When a quadcopter stands on the floor, its propeller, shaft and gear (about 3 g) must not sink down through their bearings. This part hangs them on the upper bearing. Datum: that bearing's top face.

- Bearing: oiled bronze bush, 4 mm outside, 2 mm bore.
- Shaft: 1.97 mm in diameter, hardened. From the datum upward it has two flats 1.4 mm apart, which end below in shoulders.
- The propeller's hub starts 1.9 mm up and must stay clear.
- Fitted once, from above, after the shaft is in its bearings; it sets the end float, so its height on the shaft must be certain.
- Turns at up to 6,500 rpm, lifted off the bearing in flight.
- 200,000 a year.

The shaft already offers a sure stop: the shoulders at the end of its flats. So the bore has the same shape, a 1.91 mm circle cut by two flats 1.45 mm apart. It presses on the round sides by 0.06 mm and slides with slight play over the flats. Pushed down until it stops, it sits at the right height with no gauge.

Acetal runs well on oiled bronze when the motors start and stop, and it is springy enough for the press. It is injection moulded, since turning couldn't make the flats in the bore.

The outside is 4.6 mm, a little more than the bush, so the whole bearing face is used. The height of 1.6 mm leaves 0.3 mm under the propeller's hub. Both outer edges are chamfered by 0.3 mm, so the collar is symmetrical and can be fitted either way up.

CAD program (CadQuery, mm):

```python
"""Shaft collar."""

import cadquery as cq

SHAFT_D = 1.97
SHAFT_FLATS = 1.4
FLATS_PLAY = 0.05
PRESS = 0.06
COLLAR_D, COLLAR_L = 4.6, 1.6


def flatted_bore(d, depth):
    """A bore for the shaft's flatted end."""
    flats = cq.Workplane("XY").rect(2 * d, SHAFT_FLATS + FLATS_PLAY).extrude(depth)
    return cq.Workplane("XY").circle(d / 2).extrude(depth).intersect(flats)


collar = (
    cq.Workplane("XY")
    .circle(COLLAR_D / 2)
    .extrude(COLLAR_L)
    .edges("%CIRCLE")
    .chamfer(0.3)
    .cut(flatted_bore(SHAFT_D - PRESS, COLLAR_L))
)

result = collar
```
